- Task: form the fixed stub axle of an idler wheel, off the side of a small tracked robot.
- Measure from the outer face of the side panel, 1.5 mm aluminium with a slot 4.2 mm wide and 7 mm long. The axle can sit anywhere within 1.4 mm of the slot's middle.
- The wheel's brass bush has a 6 H7 bore and is 10.2 mm long, with a 10 mm flange on its inner end. That end belongs 8 mm from the panel. The bush must turn freely however hard the axle is clamped, with about 0.3 mm of end play.
- An M4 screw runs through everything, with a 9 mm washer outside the bush and a nut behind the panel, giving up to 1,250 N.
- The wheel pulls with up to 39 N, 13.5 mm from the panel.
- Dusty use. 4,000 a year.

The clamp force has to bypass the bush. I turn shoulder and sleeve as one piece, so the screw squeezes washer, sleeve and panel together and the bush stays loose.

The sleeve is 10.5 mm long for the 10.2 mm bush, and the shoulder 7.85 mm, which shares the 0.3 mm of play between the two ends. The sleeve is 5.94 mm in diameter with a fine finish, because the bush runs on it.

A 4.2 mm bore leaves a wall of 0.87 mm, or 13.9 mm². At 1,250 N that is 90 MPa, and about 112 MPa at the chamfered end, well within what 303 stainless takes. This grade also turns freely and does not rust in use.

The foot is 12 mm across, so it still covers the end of the slot when the axle is moved fully to one side.

CAD program (FreeCAD, mm):

```python
"""Idler spacer. The washer seats on the end of its sleeve, so the screw and nut can be tightened without touching the bush."""

import FreeCAD as App
import Part
from FreeCAD import Vector

TRACK_X = 54  # middle of each track and its wheels
SHEET = 1.5
FLANGE_X = 39  # inner face of the side panel; like TRACK_X, from the robot's middle
M4_CLOSE = 4.2
WHEEL_W = 9
BUSH_FLANGE_T = 1
BUSH_PROUD = 0.2
SPACER_D, SPACER_CHAMFER, SLEEVE_D, SLEEVE_CHAMFER = 12, 0.5, 5.94, 0.15
END_PLAY = 0.15  # on each side of the bush
FLANGE_OUT = FLANGE_X + SHEET
WHEEL_IN = TRACK_X - WHEEL_W / 2
BUSH_X, BUSH_L = WHEEL_IN - BUSH_FLANGE_T, BUSH_FLANGE_T + WHEEL_W + BUSH_PROUD
SPACER_L, SLEEVE_L = BUSH_X - END_PLAY - FLANGE_OUT, BUSH_L + 2 * END_PLAY

spacer = Part.makeCylinder(SPACER_D / 2, SPACER_L)
spacer = spacer.makeChamfer(SPACER_CHAMFER, [e for e in spacer.Edges if isinstance(e.Curve, Part.Circle)])

sleeve = Part.makeCylinder(SLEEVE_D / 2, SLEEVE_L, Vector(0, 0, SPACER_L))
sleeve_end = max(sleeve.Edges, key=lambda e: e.CenterOfMass.z)
sleeve = sleeve.makeChamfer(SLEEVE_CHAMFER, [sleeve_end])
spacer = spacer.fuse(sleeve).removeSplitter()

spacer = spacer.cut(Part.makeCylinder(M4_CLOSE / 2, SPACER_L + SLEEVE_L))
spacer = spacer.cut(Part.makeCone(M4_CLOSE / 2 + SPACER_CHAMFER, M4_CLOSE / 2, SPACER_CHAMFER))

result = spacer
Part.show(result)
```
